The lid of a robot's waste-water tub needs a seal that caretakers open and close every day. The tub's rim is flat and 3 mm wide, and measures 294 × 134.5 mm outside with 10 mm corners. The lid's flat underside should sit about 2 mm above the rim, and nothing else holds it there. Along each long side the lid has three lugs, one at the middle and one 73 mm to either side, which keep the suction from drawing the rim inward. They reach 7 mm below the underside, are 1.4 mm wide at the seal and stand 3.5 mm in from the rim's outer edge. Under each lug a flute in the tub's wall ends in a flat top, 11 mm below the rim. A blower keeps up to 8 kPa of suction in the tub; the lid's weight and that suction are all that close it. Rim and lid are mouldings and may be uneven by some tenths of a millimetre. Dirty water with detergent splashes the joint. One goes into each robot, 4,000 a year.

With so little force to close the lid, the seal must be soft, so I use foam. Its cells must be closed, as in EPDM foam: open ones would soak up the dirty water and let air through. A sheet 3 mm thick, squeezed to 2 mm, gives up a third of its height, which takes up the unevenness of both mouldings. The suction has to do this: the lid weighs some 3 N, which is 0.001 MPa on the rim and hardly dents the foam.

The ring follows the rim's outer edge and is 4 mm wide, 1 mm more than the rim. If it is stuck on slightly out of place, the rim still meets foam. A plain ring of this width would run 0.5 mm into the lid's six lugs, so the inner edge has a notch at each lug, 1 mm deep and 4 mm wide. That clears the lug by 0.5 mm and leaves 3 mm of foam there, as wide as the rim. It goes on the lid, where it stays out of the water being poured away.

A flat ring of one thickness is cut from sheet with a simple die, in one stroke and without joints that could leak.

At full suction the lid is pulled down with 0.008 × 294 × 134.5 = 316 N. Over some 2,500 mm² of rim that is 0.13 MPa, and the foam alone would go below 2 mm: a soft one gives up about half its height, so the lid would sink to some 1.5 mm. I therefore ask the lid's designer to make the lugs 6 mm longer. They then reach 13 mm below the underside, stand on the flutes and stop the lid at 2 mm. Each then carries at most 316 / 6 = 53 N. Whether the foam recovers after months of being squeezed by a third has to be tested.

The part in OpenSCAD (millimetres):

```openscad
// Lid gasket.

$fn = 96;

TUB_X = [-194, 100];
TUB_Y = [-23, 111.5];
TUB_R = 10;
FOAM_T = 3;
FOAM_W = 4;
LUGS_X = [-120, -47, 26];  // the lid's lugs, along both long sides
LUG_NOTCH = [4, 1];  // width, depth
eps = 0.01;

module rect(u, v) {
    translate([u[0], v[0]])
        square([u[1] - u[0], v[1] - v[0]]);
}

function grown(span, by) = [span[0] - by, span[1] + by];

module tub_section(grow) {
    r = TUB_R + grow;
    offset(r = r)
        rect(grown(TUB_X, grow - r), grown(TUB_Y, grow - r));
}

linear_extrude(FOAM_T)
    difference() {
        tub_section(0);
        tub_section(-FOAM_W);
        for (x = LUGS_X)  // each cut spans the opening and notches both long sides
            rect(grown([x, x], LUG_NOTCH[0] / 2), grown(TUB_Y, LUG_NOTCH[1] - FOAM_W));
    }
```
